- The visible plate of a door-mounted switch. It seals the door, holds the knob and, together with it, takes padlocks.
- Datum: shaft axis and the plate's back edge, heights toward the hand.
- Door: lies 1.6 behind the datum, with a foam gasket 2.5 thick when free, 63.3 square. Room: 72 square.
- Four screws on a 36 mm square, with 5.5 mm sealing washers, pull the plate to a body behind the door.
- Knob: hub 12 mm across, reaching down to 5.1; underside around the hub at 9.3, which the plate must not touch; O-ring 12 x 1.5 around it at 7.9; skirt of 28.3 radius from about 10 up; rim of 30 radius whose underside lies at 22.4.
- Shaft: 6 mm square, with a 2.5 x 12 mm cross pin at 0.1 to 2.6 that must not pull through.
- Up to three padlocks, shackles 5 to 8 mm, at -70, 40 and 150°. One may take 165 N sideways. A mark on the skirt must show at 180°.
- IP66, knocks, washing down. 100,000 a year.

A padlock pulls on this plate and anything may knock it, so it is moulded in tough polycarbonate, V0 grade.

The back is hollow, with walls of about 2 mm. A 1.8 mm rim presses the gasket all round. Four screw bosses stand 1.6 mm proud of the rim and touch the door, so they set the squeeze at 0.9 of 2.5 mm, however hard the screws are driven.

In the middle, a 14.5 mm bore leaves the O-ring 1.25 mm for its 1.5 mm cord, a 17% squeeze. Below it, a 2 mm web has a 9 mm hole: the square shaft passes, the 12 mm pin does not.

The collar is 3 mm thick and rises to 22 mm, just under the knob's rim. Its padlock windows pass an 8 mm shackle, and flats outside them let it close. A fourth window shows the mark. Slides form all four from the side, square to the plate's edges, so no opening passes through the sealed plate.

The model, in FreeCAD:

```python
"""Front plate."""

import math

import FreeCAD as App
import Part
from FreeCAD import Vector

AXIS = [(0, 0)]
DRAFT, WALL, PLAY = 0.6, 2, 0.2
PLATE, PLATE_T, PLATE_R = 64, 8.5, 3
COLLAR_R, COLLAR_BORE_R, COLLAR_TOP = 31.8, 28.8, 22
LOCK_ANGLES = (-70, 40, 150)
WINDOWS = list(zip((*LOCK_ANGLES, 180), (-90, 0, 180, 180)))  # place on the collar and way of its side core; the last lies at the pointer
WINDOW_W, WINDOW_TOP, WINDOW_FLAT = 9, 19, (30.8, 30.2)
FIXING, FIXING_BOSS, FIXING_SEAT = 36, 7.5, 7.2  # four-hole door pattern of cam switches, 36 x 36
FIXINGS = [(x * FIXING / 2, y * FIXING / 2) for x in (-1, 1) for y in (-1, 1)]
CLEAR_D = 3.3
WASHER_D = 5.5
PLATE_RIM = 1.8
HUB_D = 12
SEAL_BORE = 14.5
SEAL_SEAT = 7.1
SEAL_BOSS = 9.1
WEB, WEB_HOLE, PIN_ROOM = (2.8, 4.8), 9, 13  # knob and shaft pin embrace this web of the plate
FLANGE_R = 5
GASKET_T = 2.5
GASKET_SQUEEZE = 0.9
FLANGE_FRONT = GASKET_SQUEEZE - GASKET_T
Z = Vector(0, 0, 1)


def prism(places, size, start, end, taper=DRAFT):
    """A round boss or pocket at each place, that narrows from start to end."""
    height = abs(end - start)
    end_radius = size / 2 - height * math.tan(math.radians(taper))
    return [Part.makeCone(size / 2, end_radius, height, Vector(x, y, start), Vector(0, 0, end - start))
            for x, y in places]


def rounded_square(size, radius, z):
    c = size / 2 - radius
    corners = [Part.makeCircle(radius, Vector(x, y, z), Z, 90 * i, 90 * i + 90)
               for i, (x, y) in enumerate(((c, c), (-c, c), (-c, -c), (c, -c)))]
    edges = []
    for i, arc in enumerate(corners):
        following = corners[(i + 1) % 4]
        edges += [arc, Part.makeLine(arc.valueAt(arc.LastParameter), following.valueAt(following.FirstParameter))]
    return Part.Wire(edges)


def square_block(size, radius, height, taper):
    """A rounded square block on the XY plane that narrows upwards."""
    inset = height * math.tan(math.radians(taper))
    return Part.makeLoft([rounded_square(size, radius, 0),
                          rounded_square(size - 2 * inset, radius - inset, height)], True, True)


def collar_window(angle, way):
    # Its sides run square to an edge of the plate instead of radially
    skew, radius = math.radians(angle - way), sum(WINDOW_FLAT) / 2
    width = WINDOW_W * math.cos(skew) + (radius - COLLAR_BORE_R) * abs(math.sin(skew))
    middle = (radius + COLLAR_BORE_R) / 2 * math.sin(skew)
    window = Part.makeBox(PLATE * 3 / 4, width, WINDOW_TOP - PLATE_T, Vector(PLATE / 4, middle - width / 2, PLATE_T))
    return window.rotated(Vector(0, 0, 0), Z, way)


def shackle_flat(angle):
    sections = []
    for z, flat, width in ((PLATE_T, WINDOW_FLAT[0], WINDOW_W + 0.2), (COLLAR_TOP, WINDOW_FLAT[1], WINDOW_W + 0.6)):
        sections.append(Part.makePolygon([
            Vector(flat, -width / 2, z),
            Vector(flat + 4, -width / 2, z),
            Vector(flat + 4, width / 2, z),
            Vector(flat, width / 2, z),
            Vector(flat, -width / 2, z),
        ]))
    return Part.makeLoft(sections, True, True).rotated(Vector(0, 0, 0), Z, angle)


plate = square_block(PLATE, PLATE_R, PLATE_T, 1)
plate = plate.makeFillet(0.8, [e for e in plate.Edges if e.CenterOfMass.z > PLATE_T - 0.01])

collar = prism(AXIS, 2 * COLLAR_R, PLATE_T - WALL, COLLAR_TOP)[0]
collar = collar.makeFillet(0.7, [e for e in collar.Edges if e.CenterOfMass.z > COLLAR_TOP - 0.01])
plate = plate.fuse(collar).removeSplitter()
plate = plate.cut(prism(AXIS, 2 * COLLAR_BORE_R, COLLAR_TOP, PLATE_T)[0])

# hollow back, whose rim seals on the gasket all round
plate = plate.cut(square_block(PLATE - 2 * PLATE_RIM, FLANGE_R - 1, PLATE_T - WALL, DRAFT))

bosses = prism(AXIS, HUB_D + 5, PLATE_T - WALL, 0, taper=1)
bosses += prism(FIXINGS, FIXING_BOSS, PLATE_T - WALL, FLANGE_FRONT, taper=1)  # these bosses set the gasket's squeeze
bosses += prism(AXIS, SEAL_BORE + 4, PLATE_T, SEAL_BOSS, taper=10)
plate = plate.multiFuse(bosses).removeSplitter()

pockets = prism(AXIS, PIN_ROOM, 0, WEB[0], taper=1)
pockets += prism(AXIS, WEB_HOLE, *WEB, taper=1)
pockets += prism(AXIS, HUB_D + 0.3, SEAL_SEAT, WEB[1], taper=1)
pockets.append(Part.makeCylinder(SEAL_BORE / 2, SEAL_BOSS - SEAL_SEAT, Vector(0, 0, SEAL_SEAT)))
pockets += prism(FIXINGS, CLEAR_D + PLAY, FLANGE_FRONT, FIXING_SEAT, taper=1)
pockets += prism(FIXINGS, WASHER_D + 2 * PLAY, PLATE_T, FIXING_SEAT)
for pocket in pockets:
    plate = plate.cut(pocket)

for angle, way in WINDOWS:
    plate = plate.cut(collar_window(angle, way))
    plate = plate.cut(shackle_flat(angle))  # flat that lets the shackle close

result = plate.removeSplitter()
Part.show(result)
```
